The last shell of a robot's wrist holds a force sensor and a tool socket. Take the wrist seam as z = 0, with z toward the tool.

- Seam: 12 radial V-gaps down to z = 0.7, flanks at 30° to the seam, the one at 0° 3 mm wider. V-flange of 28.5 mm neck and 30.4 mm rim radius, its back sloping at 30° from z = 2.4 at the neck to z = 1.3 at the rim; the clamp needs the space up to z = 3.5, and the rubber band round it seals against your shoulder at z = 3.75.
- Sensor: a disc 71.9 mm across whose back lies at z = 24. It has six M2.5 threads on a 66 mm circle from 0°, and a 3 mm dowel on that circle at 30°. Its circuit board, 58 mm across, hangs behind it, from z = 19.9 to 21.5.
- Tool flange: 75 mm across, its back at z = 36. It must not touch you, but its O-ring seals in a 72 mm bore around z = 34.
- Socket: M8 thread with a flat 3.3 mm from its axis, at z = 15, pointing to -y, flat toward the tool. It goes in from inside; its flange is 11 mm across, but cut off 4.3 mm from the axis on the tool side, to clear the board. A round M8 x 0.5 nut, 10.5 mm across, tightens it from outside.

Peak torque is 28 Nm, with splashes. 4,000 a year.

Nearly every interface is round and on one axis, so I turn the part from thick 6061-T6 tube, then mill and anodise it.

Inside, a 59 mm bore gives the board 0.5 mm all round. At z = 24 it steps out to 72 mm, which makes the sensor's seat and also the O-ring's bore. The shell ends at z = 35.5, 0.5 mm short of the tool flange, so the sensor can move.

Six screws enter from the seam side, their heads sunk to z = 9, and pull the sensor onto its seat. A reamed 3 mm hole at 30° takes the dowel that fixes its angle.

A round wall would not seal under the socket's flange, so I mill a flat inside and another outside, with 6.8 mm of wall between them. The hole through it is D-shaped and has 0.05 mm of play. It stops the socket from turning, so the plug's cable always points toward the tool.

CAD program (CadQuery, mm):

```python
"""Sensor housing."""

import math
import cadquery as cq

CLEAR = {2.5: 2.9, 3: 3.4, 4: 4.5, 5: 5.5, 6: 6.6, 8: 8.5}
COUNTERBORE = {2.5: 4.8, 3: 5.8, 4: 7.5, 5: 9, 6: 10.5}
FLANK = math.tan(math.radians(30))  # of face teeth and V-flanges
WIDE_TOOTH = 3  # one tooth is so much wider, so that a seam fits one way only


class Size:
    """A joint module. Its axis is z, the output looks to -z and the side port to +x. Sizes across are radii."""

    def __init__(self, band, port_bore, neck, tip, lip, teeth, face, land, apex):
        self.band = band
        self.port_bore = port_bore
        self.neck, self.tip, self.lip = neck, tip, lip
        self.teeth, self.face, self.land, self.apex = teeth, face, land, apex


SMALL = Size(
    band=7.5,
    port_bore=25, neck=28.5, tip=30.4, lip=2.4,
    teeth=12, face=0.4, land=0.6, apex=-0.7)
TOOL_R = 37.5
SENSOR_END = 35.5
SOCKET_Z = 15
SOCKET_FLAT = 36.3
SENSOR_FLOOR = 7
SENSOR_BORE = 29.5
SPIDER_R = 36
SPIDER_Z = 24
SENSOR_CIRCLE = 33
SENSOR_SEAT = 9
SENSOR_PIN = 3
SENSOR_PIN_DEPTH = 5
RING_PIN = 30
SOCKET_PAD = (6, 22)  # the flat round the socket, along z
SOCKET_R = 4
SOCKET_KEY = 3.3
SOCKET_PLAY = 0.05
SOCKET_WALL, SOCKET_SEAT = SOCKET_FLAT - SENSOR_BORE, 18  # a flat inside for its flange


def polar(radius, angle):
    return radius * math.cos(math.radians(angle)), radius * math.sin(math.radians(angle))


def lip_at(j, radius):
    """Half the thickness of a pair of V-flanges."""
    return j.lip - (radius - j.neck) * FLANK


def tooth_gaps(j):
    """The gaps for the face teeth of a seam; the wide one lies on +x."""
    top = j.land + 0.2
    half = (top - j.apex) / FLANK
    wide = WIDE_TOOTH / 2
    across = cq.Workplane("YZ").workplane(offset=j.port_bore - 1)
    length = j.tip - j.port_bore + 2
    gaps = across.polyline([(-half - wide, -top), (-wide, -j.apex), (wide, -j.apex), (half + wide, -top)]).close().extrude(length)
    vee = across.polyline([(-half, -top), (0, -j.apex), (half, -top)]).close().extrude(length)
    for k in range(1, j.teeth):
        gaps = gaps.add(vee.rotate((0, 0, 0), (0, 0, 1), 360 / j.teeth * k))
    return gaps.vals()


SOCKET_PLACE = cq.Plane(origin=(0, -SOCKET_FLAT, SOCKET_Z), xDir=(0, 0, 1), normal=(0, -1, 0))
SENSOR_SECTION = [
    (SMALL.port_bore, -SMALL.face), (SMALL.tip, -SMALL.face), (SMALL.tip, lip_at(SMALL, SMALL.tip)),
    (SMALL.neck, SMALL.lip), (SMALL.neck, SMALL.band / 2), (TOOL_R, SMALL.band / 2),
    (TOOL_R, SENSOR_END - 0.2), (TOOL_R - 0.2, SENSOR_END),
    (SPIDER_R + 0.3, SENSOR_END), (SPIDER_R, SENSOR_END - 0.3), (SPIDER_R, SPIDER_Z),
    (SENSOR_BORE + 0.3, SPIDER_Z), (SENSOR_BORE, SPIDER_Z - 0.3),
    (SENSOR_BORE, SENSOR_FLOOR), (SMALL.port_bore, SENSOR_FLOOR)]


def socket_thread(play=0):
    """The socket's thread with its flat, through the wall."""
    radius, key = SOCKET_R + play, SOCKET_KEY + play
    half = math.sqrt(radius**2 - key**2)
    reach = SOCKET_WALL + 1
    return (
        cq.Workplane(SOCKET_PLACE).workplane(offset=-reach)
        .moveTo(key, -half).threePointArc((-radius, 0), (key, half)).close()
        .extrude(2 * reach)
        .edges("|Y and >Z").fillet(1.6 + play)
    )


def socket_seat():
    return (
        cq.Workplane("XY", origin=(0, 4 - SENSOR_BORE, SENSOR_FLOOR))
        .rect(SOCKET_SEAT, 8).extrude(SPIDER_Z)
        .edges("|Z").fillet(3.2)
    )


def make_sensor_housing():
    housing = cq.Workplane("XZ").polyline(SENSOR_SECTION).close().revolve(360, (0, 0), (0, 1))
    for gap in tooth_gaps(SMALL):
        housing = housing.cut(cq.Workplane(obj=gap))

    screws = cq.Workplane("XY").polarArray(SENSOR_CIRCLE, 0, 360, 6)
    housing = housing.cut(screws.circle(CLEAR[2.5] / 2).extrude(SENSOR_END))
    screws = cq.Workplane("XY").polarArray(SENSOR_CIRCLE, 0, 360, 6)
    housing = housing.cut(screws.circle(COUNTERBORE[2.5] / 2).extrude(SENSOR_SEAT))

    pin = cq.Workplane("XY", origin=(*polar(SENSOR_CIRCLE, RING_PIN), SPIDER_Z))
    housing = housing.cut(pin.circle(SENSOR_PIN / 2).extrude(-SENSOR_PIN_DEPTH))
    pin = cq.Workplane("XY", origin=(*polar(SENSOR_CIRCLE, RING_PIN), SPIDER_Z))
    housing = housing.cut(pin.circle(SENSOR_PIN / 2 - 0.1).extrude(-SENSOR_PIN_DEPTH - 1))

    pad = (
        cq.Workplane("XY")
        .box(TOOL_R, 5, SOCKET_PAD[1] - SOCKET_PAD[0], centered=(True, False, False))
        .translate((0, -SOCKET_FLAT - 5, SOCKET_PAD[0]))
    )
    return housing.cut(pad).cut(socket_seat()).cut(socket_thread(SOCKET_PLAY))


result = make_sensor_housing()
```
